- Keeps a bracket at welding voltage apart from the earthed flange that turns it, and centres one on the other.
- Datum: the flange's front face. The flange is 200 mm in diameter, with a nose 49.85 mm in diameter and 16 mm long.
- The bracket's back lies 4 mm in front of the datum. It has a 60 mm bore.
- Six screws in insulating sleeves, 16.3 mm over all, pass on a 100 mm circle, the first at 90 degrees.
- Three insulating bushes, 22.05 mm in diameter, pass on a 168 mm circle at 20, 140 and 260 degrees. Each holds a 16 mm drive pin that is pressed into the flange and reaches 16 mm into the bracket. The pins carry an emergency stop's torque without play.
- The screws clamp with 210 kN between diameters of 64 and 130 mm. Friction must pass 1,700 N m.
- Weld spatter lands on the joint's rim.
- 300 a year.

Clamping sets the material. 210 kN over the ring-shaped zone, less its screw holes, is about 24 MPa, and phenolic laminate takes that well across its plies.

Friction alone can't be trusted with 1,700 N m. At the zone's mean radius of 50 mm that takes a coefficient of 0.16; a safe 0.1 for laminate on steel gives 1,050 N m, which is 650 N m short. The drive pins must be fitted, and can carry the whole torque past the disc: 6.7 kN each, or under 30 MPa on their bushes.

One turned piece does both jobs. A 4 mm disc parts the faces. A collar, 59.85 mm outside and 50 mm inside, fills the space between nose and bracket and runs 12 mm into the bore, to the nose's end. Its wall is 4.9 mm.

Spatter could bridge a 4 mm edge that lay flush with the steel. The disc is therefore 212 mm across and stands 6 mm proud of the flange all round.

The holes are drilled in a jig: six of 16.5 mm and three of 22.5 mm. They clear the sleeves and bushes, so the disc is loaded by the clamp and its friction, and never by a screw or pin pushing sideways.

CAD program (FreeCAD, mm):

```python
"""Head insulator. z runs from the flange toward the bracket; the flange's front face, the brief's datum, is at z = 117."""

import math
import FreeCAD as App
import Part
from FreeCAD import Vector


def ring(circle, count, z, first=0):
    """Evenly spaced spots on a bolt circle."""
    return [polar(circle, first + 360 * k / count, z) for k in range(count)]


def polar(circle, angle, z):
    return Vector(circle / 2 * math.cos(math.radians(angle)), circle / 2 * math.sin(math.radians(angle)), z)


LAMINATE_PLAY = 0.15
SKIM = 1  # milled off a seat after welding
HEAD_Y = -1418
BRACKET_Y = 1298  # the brackets' backs, from the frame's middle
BRACKET_PILOT = 60
BRACKET_HOLE_D = 16.5
BUSH_SEAT_D = 22  # for the head's drive pins
FLANGE_D = 200
INSULATOR_T = 4
INSULATOR_RIM = 6
HEAD_BRACKET = -BRACKET_Y - HEAD_Y + SKIM
FLANGE_FACE = HEAD_BRACKET - INSULATOR_T
FLANGE_NOSE = HEAD_BRACKET + 12
NOSE_D = 50
EDGE = 0.5


def half_section():
    """The face that the round piece is revolved from."""
    rim = FLANGE_D / 2 + INSULATOR_RIM
    pilot = (BRACKET_PILOT - LAMINATE_PLAY) / 2
    bore = NOSE_D / 2
    outside = [
        (rim - EDGE, FLANGE_FACE),
        (rim, FLANGE_FACE + EDGE),
        (rim, HEAD_BRACKET - EDGE),
        (rim - EDGE, HEAD_BRACKET),
        (pilot, HEAD_BRACKET),
        (pilot, FLANGE_NOSE - EDGE),
        (pilot - EDGE, FLANGE_NOSE),
    ]
    inside = [
        (bore + EDGE, FLANGE_FACE),
        (bore, FLANGE_FACE + EDGE),
        (bore, FLANGE_NOSE - EDGE),
        (bore + EDGE, FLANGE_NOSE),
    ]
    points = [Vector(r, 0, z) for r, z in outside + inside[::-1]]
    return Part.Face(Part.makePolygon(points + points[:1]))


HEAD_INSULATOR_HOLES = [Part.makeCylinder(BRACKET_HOLE_D / 2, INSULATOR_T, spot) for spot in ring(100, 6, FLANGE_FACE, 90)]
BUSH_HOLES = [Part.makeCylinder((BUSH_SEAT_D + 0.5) / 2, INSULATOR_T, spot) for spot in ring(168, 3, FLANGE_FACE, 20)]

piece = half_section().revolve(Vector(0, 0, 0), Vector(0, 0, 1), 360)
result = piece.cut(HEAD_INSULATOR_HOLES + BUSH_HOLES)
Part.show(result)
```
